A camera looks at passing pens from an upright tube, 35 mm in diameter and 685 mm tall, and this foot joins the tube to a machine deck. The deck offers three M8 threads, equally spaced at 33 mm from the tube's axis, and a 24 mm cable hole on that axis that must stay open into the tube. Somebody may steady himself on the tube's top with 200 N in any direction; the deck is wiped down daily, and twelve are needed a year.

200 N at 685 mm is 137 N m. If the foot tips about its rim, the worst-placed screw sees about 1.4 kN, far below what a tightened M8 clamps with.

A round disc of stainless 304 suits that: laser cut from 10 mm plate, drilled, and welded to the tube. The bore is 35.3 mm, so the tube drops through and the cable hole stays clear. The outside is 90 mm, which leaves 7.5 mm of metal outside the 9 mm screw holes. Between a 13 mm screw head and the tube there are 9 mm for the weld.

Taking the screw's 1.4 kN at 15.5 mm from the tube's face, the 83 mm wide section there bends with about 16 MPa. The side it tips towards has more to bear: its rim presses on the deck with the pull of all three screws, 2.4 kN, at 27.5 mm from the tube's face. Two screw holes can leave that section 65 mm wide, and it then bends with about 61 MPa, where 304 yields at about 200 MPa. A thinner disc would carry it too, but 10 mm stays flatter when it is welded.

The model, in CadQuery:

```python
"""Camera flange."""

import math
import cadquery as cq

CAMERA_POST = 35
CAMERA_FLANGE = (90, 10)
CAMERA_SCREW_R = 33
CLEARANCE = {3: 3.4, 4: 4.5, 5: 5.5, 6: 6.6, 8: 9, 10: 11}


def polar(r, degrees):
    return r * math.cos(math.radians(degrees)), r * math.sin(math.radians(degrees))


def ring(outer, inner, height):
    return cq.Workplane("XY").circle(outer / 2).circle(inner / 2).extrude(height)


CAMERA_SCREWS = [polar(CAMERA_SCREW_R, a) for a in (90, 210, 330)]

result = (
    ring(CAMERA_FLANGE[0], CAMERA_POST + 0.3, CAMERA_FLANGE[1])
    .faces(">Z")
    .workplane(origin=(0, 0, CAMERA_FLANGE[1]))
    .pushPoints(CAMERA_SCREWS)
    .hole(CLEARANCE[8])
)
```
